- Lower half of a small tracked robot's hull; up to 50 °C, 300 a year.
- Datum: desk under its middle; y rearward, z up, mm.
- Upper half: 41 x 80, joint at z 17.8, 2 mm screws from below at x ±16.2, y ±11.
- Two gearmotors, 12 x 10 x 24, bush 4, lowered in complete: axes z 13.4, faces at (18.5, 27) and (-18.5, -27), each with two M1.6 threads 9 apart.
- Opposite each, an idler axle's M3 end seats at x ±20.5.
- Cell 10 x 25 x 37 in the middle; board above at z 20.6, screws at x ±15.5.
- Each side: a guard's tenons, 4.8 wide, y ±5, z 9.4 to 15, 7.3 deep.
- Under the floor, z 5: a charging coil's tray with 5 mm spigots at (15.5, 18.6) and (-15.5, -18.6), a 2 mm screw through each; the coil's lead and its plug, 5.4 x 3.9, come up at (15.45, -17.1).
- Line sensors look down at x ±5.3, y -35.6.
- Stern: USB-C at x 5.5, z 23.4; switch at x -7; charge lamp at x -1.2, z 23.
- Each wheel pushes up 13 N at x ±30.3.

Motors, cell and board go in from above, so I print the hull in ABS with its floor on the plate and their pockets open upward. ABS stands 50 °C with room to spare.

Each motor drops into a pocket 12.3 mm wide, its bush sliding down a 4.3 mm slot in the 2 mm wall. The pocket's cheeks take the torque. The wheel's 13 N tries to lift the motor's face, with the can's rear end bearing on its bed: 13 + 13 × 11.8 / 24 = 19 N on two M1.6 screws through the wall. In 1.6 mm of plastic that is about 4 MPa.

The idler's M3 end would soon wear a plastic thread, so a boss holds a brass insert 5.7 mm long. Its edge pressure is about 8 MPa.

Solid side blocks hold the guard's tenons and carry the board. One tray spigot gets a round seat and the other a slot pointing at it, so spread in their distance can't jam the tray.

The part in FreeCAD (millimetres):

```python
"""Lower hull."""

import math

import FreeCAD as App
import Part
from FreeCAD import Vector

WALL = 2
FIT = 0.2  # play a side between printed pieces
PILOT_D, CLEAR_D, SINK_D = 1.6, 2.3, 4.4  # holes for 2 mm thread-forming screws
SPIGOT_H = 1
BOSS_D = 5
PCB_T = 1.2
AXLE_Y = 27
SEAT_D = 19
BELT_T = 1.6
LUG_H = 2.3
AXLE_Z = SEAT_D / 2 + BELT_T + LUG_H
TENON_X = 16.1
TENON_Y = 5
TENON_W = 4.8
TENON_LOW = 9.4
TENON_TOP = 15
HULL_W, HULL_L, HULL_R, KEEL = 41, 80, 2.4, 1.3
FLOOR_Z, SEAM_Z = 5, 17.8
BUMPER_X, BUMPER_W, BUMPER_H, BUMPER_LOW = 15.6, 2.4, 2, 14  # ribs on the stern that guard switch and socket
SIDE_X, END_Y, SOLE_Z = HULL_W / 2 - WALL, HULL_L / 2 - WALL, FLOOR_Z + WALL
BAY_X = 13  # half width of the bay for cell and board
LIP_H = 1.6
HULL_SCREW_X, HULL_SCREW_Y, HULL_SCREW_Z = 16.2, 11, 14.8
MOTOR_W = 12
MOTOR_H = 10
MOTOR_GEARS = 9
MOTOR_CAN = 15
BUSH_D = 4
MOTOR_THREADS = 9
CHEEK_L = 9.4
FACE_CLEAR = 2
FACE_SINK_D = 3.6
FACE_SINK = 0.4
INSERT_D = 4
TRAY_SCREW_X = 15.5
TRAY_SCREW_Y = 18.6
TRAY_SLOT = 0.5
COIL_LEAD_Y = -17.1
LEAD_SLOT_L = 5.7
LEAD_SLOT_W = 4.2
DRIVE_PCB_Z = 20.6
DRIVE_SCREW_X = 15.5
LINE_PCB_W = 17.4
LINE_Y = -35.6
LINE_EYE_X = 5.3
USB_H = 3.2
PORT_W, PORT_H, PANEL_T = 9.4, 3.7, 1.2
SWITCH_W = 3.7
SWITCH_TRAVEL = 2
LEVER_X = 2
LEVER_Y = 1.5
BASE_USB = (5.5, 36.15)
BASE_SWITCH = (-7, 35.5)
BASE_LAMP = (-1.2, 36.8)
LAMP_HOLE = 2
PORT_Z = DRIVE_PCB_Z + PCB_T + USB_H / 2
SIDES = (1, -1)
HULL_SCREWS = [(sx * HULL_SCREW_X, sy * HULL_SCREW_Y) for sx in SIDES for sy in SIDES]
TRAY_SCREWS = [(s * TRAY_SCREW_X, s * TRAY_SCREW_Y) for s in SIDES]
FACE_SCREWS = [(s, s * AXLE_Y + e * MOTOR_THREADS / 2) for s in SIDES for e in SIDES]


def block(xs, ys, zs):
    """A box between two values on each axis."""
    size = [abs(b - a) for a, b in (xs, ys, zs)]
    return Part.makeBox(*size, Vector(min(xs), min(ys), min(zs)))


def rod(d, start, way, length):
    """A boss or a hole that runs from a point along a direction."""
    return Part.makeCylinder(d / 2, length, Vector(*start), Vector(*way))


def funnel(d_wide, d_narrow, start, way):
    """A countersink or lead-in of 90 degrees."""
    return Part.makeCone(d_wide / 2, d_narrow / 2, (d_wide - d_narrow) / 2, Vector(*start), Vector(*way))


def bridging_steps(at, hole, span, step):
    """Two steps in a pocket's roof, which let the printer bridge round a hole in it."""
    x, y, z = at
    wide = block((x - hole / 2, x + hole / 2), (y - span / 2, y + span / 2), (z, z + step))
    return wide.fuse(block((x - hole / 2, x + hole / 2), (y - hole / 2, y + hole / 2), (z, z + 2 * step)))


def hull_body():
    """The hull's outer body, up to the seam."""
    half = HULL_L / 2
    body = block((-HULL_W / 2, HULL_W / 2), (-half, half), (FLOOR_Z, SEAM_Z))
    body = body.makeFillet(HULL_R, [e for e in body.Edges if e.BoundBox.ZLength > 1])
    body = body.makeChamfer(KEEL, [e for e in body.Edges if e.CenterOfMass.z < FLOOR_Z + 0.01])
    root, crest = half - 1.5, half + BUMPER_H
    for s in SIDES:  # bumpers
        x = s * BUMPER_X - BUMPER_W / 2
        points = [(root, BUMPER_LOW - 4.5), (crest, BUMPER_LOW), (crest, SEAM_Z), (root, SEAM_Z)]
        outline = Part.makePolygon([Vector(x, y, z) for y, z in points + points[:1]])
        rib = Part.Face(outline).extrude(Vector(BUMPER_W, 0, 0))
        corner = [e for e in rib.Edges
                  if abs(e.CenterOfMass.y - crest) < 0.01 and abs(e.CenterOfMass.z - BUMPER_LOW) < 0.01]
        body = body.fuse(rib.makeFillet(1.5, corner))
    return body.removeSplitter()


def stern_openings():
    """The openings for the USB socket, the switch's lever and the charge lamp, half in each hull."""
    openings = []
    for x, z, w, h in (
        (BASE_USB[0], PORT_Z, PORT_W, PORT_H),
        (BASE_SWITCH[0], DRIVE_PCB_Z + PCB_T + SWITCH_W / 2, LEVER_X + SWITCH_TRAVEL + 1, LEVER_Y + 1),
        (BASE_LAMP[0], PORT_Z - 0.4, LAMP_HOLE - 0.4, LAMP_HOLE),
    ):
        openings.append(block((x - w / 2, x + w / 2), (END_Y, HULL_L / 2), (z - h / 2, z + h / 2)))
    usb = openings[0]
    openings[0] = usb.makeFillet(1.3, [e for e in usb.Edges if e.BoundBox.YLength > 1])
    return openings


def lip(xs, ys):
    """A lug above the seam that locates the upper hull, with a lead-in."""
    lug = block(xs, ys, (SEAM_Z, SEAM_Z + LIP_H))
    return lug.makeChamfer(0.4, [e for e in lug.Edges if e.CenterOfMass.z > SEAM_Z + LIP_H - 0.01])


pocket_y, cheek_x, can_x = MOTOR_W / 2 + 0.15, SIDE_X - CHEEK_L, SIDE_X - MOTOR_GEARS - MOTOR_CAN
hull = hull_body().cut(block((-SIDE_X, SIDE_X), (-END_Y, END_Y), (SOLE_Z, SEAM_Z + 1)))
for s in SIDES:
    axle = s * AXLE_Y
    # motor pocket: a bed with a shoulder behind the can, cheeks at the gearbox, a boss for the coil tray
    for piece in (
        block((s * (can_x - 1.8), s * SIDE_X), (axle - pocket_y, axle + pocket_y), (SOLE_Z, AXLE_Z - 2.8)),
        block((s * cheek_x, s * SIDE_X), (axle - s * (pocket_y + 1.3), s * END_Y), (SOLE_Z, SEAM_Z)),
        block((s * BAY_X, s * SIDE_X), (s * (TRAY_SCREW_Y - BOSS_D / 2), axle), (SOLE_Z, SEAM_Z)),
    ):
        hull = hull.fuse(piece).removeSplitter()
    hull = hull.cut(block((s * (cheek_x - 0.1), s * SIDE_X), (axle - pocket_y, axle + pocket_y),
                          (AXLE_Z - MOTOR_H / 2, SEAM_Z)))
    can = rod(MOTOR_W + 0.2, (s * cheek_x, axle, AXLE_Z), (-s, 0, 0), cheek_x - can_x + 0.15)
    can = can.common(block((s * (cheek_x + 1), s * (can_x - 1)),
                           (axle - (MOTOR_W + 1) / 2, axle + (MOTOR_W + 1) / 2),
                           (AXLE_Z - MOTOR_H / 2, AXLE_Z + MOTOR_H / 2)))
    hull = hull.cut(can)
    hull = hull.cut(rod(BUSH_D + 0.3, (s * SIDE_X, axle, AXLE_Z), (s, 0, 0), WALL))
    hull = hull.cut(block((s * SIDE_X, s * HULL_W / 2), (axle - BUSH_D / 2 - 0.15, axle + BUSH_D / 2 + 0.15),
                          (AXLE_Z, SEAM_Z))).removeSplitter()
    # idler boss with a hole for the axle's insert, and a lip in the corner
    hull = hull.fuse(block((-s * BAY_X, -s * SIDE_X), (axle - s * 4.5, s * END_Y), (SOLE_Z, SEAM_Z))).removeSplitter()
    hull = hull.cut(rod(INSERT_D, (-s * HULL_W / 2, axle, AXLE_Z), (s, 0, 0), HULL_W / 2 - BAY_X))
    hull = hull.cut(funnel(INSERT_D + 0.6, INSERT_D, (-s * HULL_W / 2, axle, AXLE_Z), (s, 0, 0)))
    for piece in (
        # post under the board, where its plugs are pushed in
        block((-s * (BAY_X - 2), -s * (BAY_X + 1)), (axle - s * 7.8, axle - s * 3.6), (SOLE_Z, SEAM_Z)),
        block((-s * (BAY_X - 2), -s * (BAY_X + 1)), (axle - s * 7.8, axle - s * 6), (SEAM_Z, DRIVE_PCB_Z)),
        lip((-s * (BAY_X + 1), -s * (SIDE_X - FIT)), (s * (END_Y - 5), s * (END_Y - FIT))),
        # side block: holds the guard's tenons, carries a lip and the board
        block((s * BAY_X, s * SIDE_X), (-HULL_SCREW_Y - 3.2, HULL_SCREW_Y + 3.2), (SOLE_Z, SEAM_Z)),
        lip((s * (SIDE_X - FIT - 2), s * (SIDE_X - FIT)), (-2.8, 2.8)),
        block((s * BAY_X, s * (BAY_X + 1)), (-8, 8), (SEAM_Z, SEAM_Z + 2)),  # keeps the screw heads from the cell
        rod(BOSS_D, (s * DRIVE_SCREW_X, 0, SEAM_Z), (0, 0, 1), DRIVE_PCB_Z - SEAM_Z),
    ):
        hull = hull.fuse(piece).removeSplitter()
    # the hole that a thread-forming screw cuts into, with its lead-in
    hull = hull.cut(rod(PILOT_D, (s * DRIVE_SCREW_X, 0, DRIVE_PCB_Z), (0, 0, -1), 8))
    hull = hull.cut(funnel(PILOT_D + 0.6, PILOT_D, (s * DRIVE_SCREW_X, 0, DRIVE_PCB_Z), (0, 0, -1)))
    for y in (-TENON_Y, TENON_Y):
        hull = hull.cut(block((s * BAY_X, s * HULL_W / 2), (y - TENON_W / 2 - FIT, y + TENON_W / 2 + FIT),
                              (TENON_LOW - FIT, TENON_TOP)))
        hull = hull.cut(rod(CLEAR_D, (s * TENON_X, y, TENON_TOP), (0, 0, 1), SEAM_Z - TENON_TOP))
        hull = hull.cut(bridging_steps((s * TENON_X, y, TENON_TOP), CLEAR_D + 0.1, TENON_W + 2 * FIT, 0.4))
for x, y in HULL_SCREWS:
    hull = hull.cut(rod(CLEAR_D, (x, y, FLOOR_Z), (0, 0, 1), SEAM_Z - FLOOR_Z))
    hull = hull.cut(rod(SINK_D, (x, y, FLOOR_Z), (0, 0, 1), HULL_SCREW_Z - FLOOR_Z))
for s, y in FACE_SCREWS:  # the N20's two M1.6 threads, 9 apart
    hull = hull.cut(rod(FACE_CLEAR, (s * HULL_W / 2, y, AXLE_Z), (-s, 0, 0), WALL))
    hull = hull.cut(rod(FACE_SINK_D, (s * HULL_W / 2, y, AXLE_Z), (-s, 0, 0), FACE_SINK))
# seats for the coil tray's spigots: the round one places it, and a slot that points at that one keeps it square
slotted, plain = TRAY_SCREWS
hull = hull.cut(rod(BOSS_D + FIT, (*plain, FLOOR_Z), (0, 0, 1), SPIGOT_H + FIT))
r = (BOSS_D + FIT) / 2
outline = Part.Wire([
    Part.LineSegment(Vector(-TRAY_SLOT, -r, 0), Vector(TRAY_SLOT, -r, 0)).toShape(),
    Part.Arc(Vector(TRAY_SLOT, -r, 0), Vector(TRAY_SLOT + r, 0, 0), Vector(TRAY_SLOT, r, 0)).toShape(),
    Part.LineSegment(Vector(TRAY_SLOT, r, 0), Vector(-TRAY_SLOT, r, 0)).toShape(),
    Part.Arc(Vector(-TRAY_SLOT, r, 0), Vector(-TRAY_SLOT - r, 0, 0), Vector(-TRAY_SLOT, -r, 0)).toShape(),
])
slot = Part.Face(outline).extrude(Vector(0, 0, SPIGOT_H + FIT))
turn = math.degrees(math.atan2(slotted[1], slotted[0]))
slot.Placement = App.Placement(Vector(*slotted, FLOOR_Z), App.Rotation(Vector(0, 0, 1), turn))
hull = hull.cut(slot).removeSplitter()
for x, y in TRAY_SCREWS:
    rim = [e for e in hull.Edges
           if abs(e.CenterOfMass.z - FLOOR_Z) < 0.01
           and math.hypot(e.CenterOfMass.x - x, e.CenterOfMass.y - y) < r + 0.1]
    hull = hull.makeChamfer(0.3, rim)
    hull = hull.cut(rod(PILOT_D, (x, y, FLOOR_Z), (0, 0, 1), 7))
    hull = hull.cut(bridging_steps((x, y, FLOOR_Z + SPIGOT_H + FIT), PILOT_D + 0.1, BOSS_D - FIT, 0.2))
# passes the coil's lead and its plug
hull = hull.cut(block((SIDE_X - FIT - LEAD_SLOT_L, SIDE_X - FIT),
                      (COIL_LEAD_Y - LEAD_SLOT_W / 2, COIL_LEAD_Y + LEAD_SLOT_W / 2), (FLOOR_Z, SOLE_Z)))
# windows and a solder relief for the line sensors
for s in SIDES:
    hull = hull.cut(block((s * (LINE_EYE_X - 3), s * (LINE_EYE_X + 3)), (LINE_Y - 1.7, LINE_Y + 1.7),
                          (FLOOR_Z, SOLE_Z)))
hull = hull.cut(block((-LINE_EYE_X, LINE_EYE_X), (LINE_Y - 1, LINE_Y + 1), (SOLE_Z - 1.4, SOLE_Z)))
for piece in (
    block((LINE_PCB_W / 2 + FIT, BAY_X), (-END_Y, LINE_Y + 1), (SOLE_Z, SOLE_Z + 2)),
    # stern panel, with a ledge and a rib under the board's end
    block((-BAY_X - 2 * FIT, BAY_X + 2 * FIT), (END_Y, HULL_L / 2), (SEAM_Z - 1, DRIVE_PCB_Z)),
    block((-BAY_X - 2 * FIT, BAY_X + 2 * FIT), (HULL_L / 2 - PANEL_T, HULL_L / 2), (DRIVE_PCB_Z, PORT_Z)),
    block((-2, 0), (END_Y - 4, END_Y), (SOLE_Z, DRIVE_PCB_Z)),
):
    hull = hull.fuse(piece).removeSplitter()
for opening in stern_openings():
    hull = hull.cut(opening)

result = hull.removeSplitter()
Part.show(result)
```
